This is the starboard control surface of a flying-wing drone; we need 1,000 a year. It swings about 21° up and 23° down and sees 0.14 N m about its hinge at 100 km/h.

Datum is the hinge line on the top skin, at the surface's inner end. The hinge sweeps back 11.8°. The opening in the wing is 503 mm of span, and its front wall is upright, 0.6 mm ahead of the hinge line. Continue the wing's section: about 14 mm thick at the hinge inboard, 9 mm outboard, with chords behind the hinge of 61 and 36 mm. Tape along the top joins it to the wing.

A 4 mm carbon tube, 437 mm long, goes in from below, 12.5 mm behind the hinge, starting 15 mm out. A control horn sits 121 mm out on a flange of 26 x 15 mm, centred 17 mm aft and tilted 6.3° down to the rear. The middle of the flange's underside is 2.4 mm below the datum. Two 4.4 mm bosses from a plate underneath meet it 21 mm aft, 9 mm apart.

The surface must be light, because it hangs on tape, yet keep the wing's section. Moulded bead foam does that, with the carbon tube taking the twist. I leave it solid: with 4 mm skins, only a thin strip near the hinge could be cored.

It is 499 mm in span, 2 mm clear at each end, and starts 0.6 mm behind the hinge line. The trailing edge is 3.2 mm thick, the thinnest wall that beads fill.

Below a 1.5 mm land under the tape, the front face slopes back at 28°. That leaves 5° in hand when the surface swings 23° down.

The tube's groove is 4.2 mm wide and open downward, so the tube is simply laid in with glue. The horn has a flat recess of 26.4 x 15.4 mm, set to its tilt. Two 4.8 mm holes let the bosses come up to the flange, so the horn's load goes into the plate below and does not hang on the foam. Between each hole and the tube's groove the foam thins to 3.0 mm at the lower skin, 0.2 mm less than beads fill. So the surface is moulded without the two holes, and they are bored afterwards, through a template that sits in the horn's recess. One thin place stays in the moulding: from the recess's lower front edge to the sloping front face the foam is 3.1 mm, 0.1 mm short over the recess's 15 mm of span, so look there for loose beads on the first mouldings. The model builds the moulding first, then bores it.

The model, in build123d:

```python
"""Starboard elevon, drawn as the port one and mirrored.

The origin is the drone's: x to port from its middle, y aft, z up. The brief's datum lies at (-420, 158.5, 73).
"""

import math
from bisect import bisect
from functools import cache
from build123d import *

Z0 = 65  # height of the wing's chord plane
GLUE = 0.1  # bond line
UPPER_FOIL, LOWER_FOIL = (0.175, 0.195, 0.075), (0.11, 0.088, 0.10)
TRAILING_EDGE = 3.2  # the thinnest wall that beads fill
ROOT_X, PANEL_X, TIP_X, HALF_SPAN = 195, 395, 925, 975
STUB_ROWS = [(36, -150, 197, 1.35), (60, -146, 199, 1.35), (76, -134, 200, 1.3), (88, -118, 201, 1.17), (100, -105, 203, 1.08), (120, -92, 205, 1.02),
             (150, -81, 209, 1), (ROOT_X, -65, 214, 1)]
EXTENSION_ROWS = [STUB_ROWS[-1], (215, -61, 217, 1), (240, -60, 218, 1), (280, -65, 216, 1), (320, -71, 213, 1), (355, -71, 212, 1), (PANEL_X, -63, 216, 1)]
LEAD_SWEEP, TRAIL_SWEEP = 21, 9
WASHOUT = 2.5
HINGE_CHORD = 0.775
ELEVON_X, ELEVON_END_GAP, HINGE_GAP = (418, 921), 2, 0.6
BEVEL, BEVEL_LAND = 28, 1.5  # vee under the hinge
TAPE_T = 0.2
STIFFENER_D = 4
STIFFENER_X = (432, 860)
STIFFENER_AFT = 12.5
SERVO_AT = (540, 80, Z0 + 6.5)
ARM_R = 15
ROD_OUT = 3.6
ROD_THREAD = 11
CLEVIS_L = 22
CLEVIS_GRIP = 7
HORN_AFT, HORN_SINK, HORN_SLOPE, HORN_HOLE = 14, 2.2, 6.3, (-11, 22)
HORN_FLANGE = (26, 1.6, 15)
FLANGE_AFT = 3
HORN_SCREWS = [(7, 4.5), (7, -4.5)]
BACKING_DEPTH = 8.95
BOSS_D = 4.4


def between(rows, at):
    """The row at that station, on curves that pass through the given rows and never overshoot them."""
    rates = [[(v - u) / (b[0] - a[0]) for u, v in zip(a, b)] for a, b in zip(rows, rows[1:])]
    slopes = [rates[0], *([2 * p * q / (p + q) if p * q > 0 else 0 for p, q in zip(a, b)] for a, b in zip(rates, rates[1:])), rates[-1]]
    k = min(max(bisect([r[0] for r in rows], at) - 1, 0), len(rows) - 2)
    h = rows[k + 1][0] - rows[k][0]
    t = (at - rows[k][0]) / h
    return [(1 + 2 * t) * (1 - t) ** 2 * a + t * (1 - t) ** 2 * h * p + t * t * (3 - 2 * t) * b + t * t * (t - 1) * h * q
            for a, b, p, q in zip(rows[k], rows[k + 1], slopes[k], slopes[k + 1])]


def steps(start, end, count):
    return [start + (end - start) * k / count for k in range(count + 1)]


def foil(p, side):
    """Height of the upper (1) or lower (-1) skin at the share p of the chord, in chords."""
    a, b, c = UPPER_FOIL if side > 0 else LOWER_FOIL
    return side * math.sqrt(p) * (1 - p) * (a * (1 - p) ** 2 + 2 * b * p * (1 - p) + c * p * p)


def panel_row(x):
    _, lead, trail, _ = EXTENSION_ROWS[-1]
    return x, lead + (x - PANEL_X) * math.tan(math.radians(LEAD_SWEEP)), trail + (x - PANEL_X) * math.tan(math.radians(TRAIL_SWEEP)), 1


def chord(x):
    return panel_row(x)[2] - panel_row(x)[1]


def hinge_y(x):
    return panel_row(x)[1] + HINGE_CHORD * chord(x)


def chord_z(x, y):
    """Height of the chord surface: the panel is washed out about its hinge line, which stays level."""
    x = min(max(x, PANEL_X), TIP_X)
    twist = (x - PANEL_X) / (TIP_X - PANEL_X) * chord(TIP_X) / chord(x) * math.tan(math.radians(WASHOUT))
    return Z0 + (chord(PANEL_X) - chord(x)) * foil(HINGE_CHORD, 1) + (y - hinge_y(x)) * twist


def skin_point(row, p, side):
    x, lead, trail, thick = row
    y = lead + p * (trail - lead)
    return Vector(x, y, chord_z(x, y) + (trail - lead) * thick * foil(p, side) + side * p * TRAILING_EDGE / 2)


def wing_row(x):
    return panel_row(x) if x >= PANEL_X else between(EXTENSION_ROWS if x >= ROOT_X else STUB_ROWS, x)


def wing_z(x, y, side=1):
    row = wing_row(x)
    return skin_point(row, (y - row[1]) / (row[2] - row[1]), side).Z


def wing_section(row):
    spots = steps(0, 1, 12)
    upper, lower = (Edge.make_spline([skin_point(row, t * t, side) for t in spots], parameters=spots) for side in (1, -1))
    return Wire([upper, lower, Edge.make_line(upper @ 1, lower @ 1)])


@cache
def panel_skin():
    return Solid.make_loft([wing_section(panel_row(x)) for x in (PANEL_X, TIP_X)], ruled=True)


def under_wing(place):
    x, y, _ = place.position
    return Vector(x, y, wing_z(x, y, -1))


HINGE_SWEEP = math.atan(hinge_y(PANEL_X + 1) - hinge_y(PANEL_X))
HINGE_WAY, HINGE_AFT = Vector(math.cos(HINGE_SWEEP), math.sin(HINGE_SWEEP), 0), Vector(-math.sin(HINGE_SWEEP), math.cos(HINGE_SWEEP), 0)
HINGE_ROOT = Vector(PANEL_X, hinge_y(PANEL_X), wing_z(PANEL_X, hinge_y(PANEL_X)) + TAPE_T / 2)
SERVO_PLACE = Plane(SERVO_AT, HINGE_AFT, HINGE_WAY).location  # x aft, y up, z along the hinge
HINGE_PLACE = Plane(HINGE_ROOT + HINGE_WAY * (Vector(SERVO_AT) - HINGE_ROOT).dot(HINGE_WAY), HINGE_AFT, HINGE_WAY).location
HORN_SEAT = Pos(HORN_AFT, -HORN_SINK) * Rot(0, 0, -HORN_SLOPE)
ARM_PIN = (SERVO_PLACE * Pos(0, ARM_R)).position
ROD_SPAN = (HINGE_PLACE * HORN_SEAT * Pos(HORN_HOLE)).position - ARM_PIN
ROD_END = ROD_SPAN.length - CLEVIS_L + CLEVIS_GRIP
ROD_KINK = ROD_END - ROD_THREAD - 4
HORN_OUT = ROD_OUT + ROD_KINK * math.tan(HINGE_SWEEP)  # so that the pushrod to the horn lies along the airflow
HORN_PLACE = HINGE_PLACE * Pos(0, 0, HORN_OUT) * HORN_SEAT
STIFFENER_A, STIFFENER_B = (under_wing(Pos(x, hinge_y(x) + STIFFENER_AFT / math.cos(HINGE_SWEEP))) + (0, 0, STIFFENER_D / 2 + GLUE) for x in STIFFENER_X)
STIFFENER_PLACE = Plane(STIFFENER_A, (STIFFENER_B - STIFFENER_A).cross(Vector(0, 0, -1)), STIFFENER_B - STIFFENER_A).location


def outline(points, corner=0, grow=0):
    with BuildSketch() as sketch:
        Polygon(*points, align=None)
        if corner:
            fillet(sketch.vertices(), corner)
        if grow:
            offset(amount=grow)
    return sketch.face()


def rod(a, b, diameter):
    way = Vector(b) - Vector(a)
    return Solid.make_cylinder(diameter / 2, way.length, Plane(a, z_dir=way))


def elevon_block(x0, x1, gap):
    """All that lies aft of the hinge between two stations."""
    return Solid.extrude(Pos(0, 0, Z0 - 30) * outline([(x0, hinge_y(x0) + gap), (x1, hinge_y(x1) + gap), (x1, 400), (x0, 400)]), (0, 0, 60))


@cache
def port_moulding():
    """The shape to mould, still without the holes for the bosses."""
    with BuildPart() as part:
        add(panel_skin())
        add(elevon_block(ELEVON_X[0] + ELEVON_END_GAP, ELEVON_X[1] - ELEVON_END_GAP, HINGE_GAP), mode=Mode.INTERSECT)
        with BuildSketch(Plane(HINGE_PLACE)):
            Polygon((-2, -BEVEL_LAND + 2.6 / math.tan(math.radians(BEVEL))), (-2, -20), (HINGE_GAP + (20 - BEVEL_LAND) * math.tan(math.radians(BEVEL)), -20), align=None)
        extrude(amount=HALF_SPAN / 2, both=True, mode=Mode.SUBTRACT)
        with BuildSketch(Plane(STIFFENER_PLACE).offset(-1)):
            with Locations((0, -STIFFENER_D)):
                SlotCenterToCenter(2 * STIFFENER_D, STIFFENER_D + 2 * GLUE, rotation=90)
        extrude(amount=(STIFFENER_B - STIFFENER_A).length + 2, mode=Mode.SUBTRACT)
        with Locations(HORN_PLACE):
            with Locations((FLANGE_AFT, 0, 0)):
                Box(HORN_FLANGE[0] + 0.4, 5, HORN_FLANGE[2] + 0.4, align=(Align.CENTER, Align.MIN, Align.CENTER), mode=Mode.SUBTRACT)
    return part.part


@cache
def make_port_elevon():
    """The moulding, with both holes bored: beads would not fill the foam between them and the tube's groove."""
    with BuildPart() as part:
        add(port_moulding())
        add([HORN_PLACE * rod((x, 1, z), (x, -2 * BACKING_DEPTH, z), BOSS_D + 4 * GLUE) for x, z in HORN_SCREWS], mode=Mode.SUBTRACT)
    return part.part


port_piece = make_port_elevon()

with BuildPart() as part:
    mirror(port_piece, about=Plane.YZ)

result = part.part
```
